- Keeps a sensor magnet and its spring inside a blind hole in a moving aluminium block.
- Datum: the hole's mouth, z 0, going inward.
- The hole is 5.5 mm in diameter to z 3, then 5.2 mm to its floor at z 16.5.
- The magnet, 5 × 8 mm, rests on the floor. A coil spring, 4.6 mm outside and of 0.4 mm wire, fills the 5.5 mm between magnet and retainer and pushes with about 2 N.
- Nothing may stand out of the mouth, for a fixed plate comes within 2.5 mm.
- The block stops hard at each end of its stroke, and the magnet's field must not be disturbed.
- 1,000 a year; never taken out again.

With only 2 N to hold, a press fit is enough and saves a thread in a 5.5 mm hole. The retainer is a ring of 5.55 mm diameter, which gives 0.05 mm of interference. Its 3 mm length fills the seat and ends flush with the block. The inner edge is chamfered by 0.3 mm to start it straight.

A 2 mm hole through the middle lets trapped air out while the ring is pressed in. What remains round it is a flat face for the spring, whose coil is 3.8 mm inside.

Free-cutting brass is not magnetic. A steel ring would draw the magnet toward it, against the spring, and bend the field that the sensor reads. Brass also turns and parts cleanly from bar in one set-up.

The model, in build123d:

```python
"""Magnet retainer."""

from build123d import *

EDGE = 0.3
RETAINER_SEAT_D, RETAINER_SEAT_DEPTH = 5.5, 3
RETAINER_D, RETAINER_BORE, RETAINER_L = RETAINER_SEAT_D + 0.05, 2, RETAINER_SEAT_DEPTH


def barrel(d, start, end, mode=Mode.ADD):
    """A cylinder about Z between two heights, in the part being built."""
    with Locations((0, 0, (start + end) / 2)):
        Cylinder(d / 2, abs(end - start), mode=mode)


def rims(part, d):
    """The circular edges of one diameter."""
    return part.edges().filter_by(GeomType.CIRCLE).filter_by(lambda e: abs(e.radius - d / 2) < 1e-4)


with BuildPart() as retainer:
    barrel(RETAINER_D, 0, RETAINER_L)
    chamfer(rims(retainer, RETAINER_D).sort_by(Axis.Z)[-1], EDGE)
    Hole(RETAINER_BORE / 2)

result = retainer.part
```
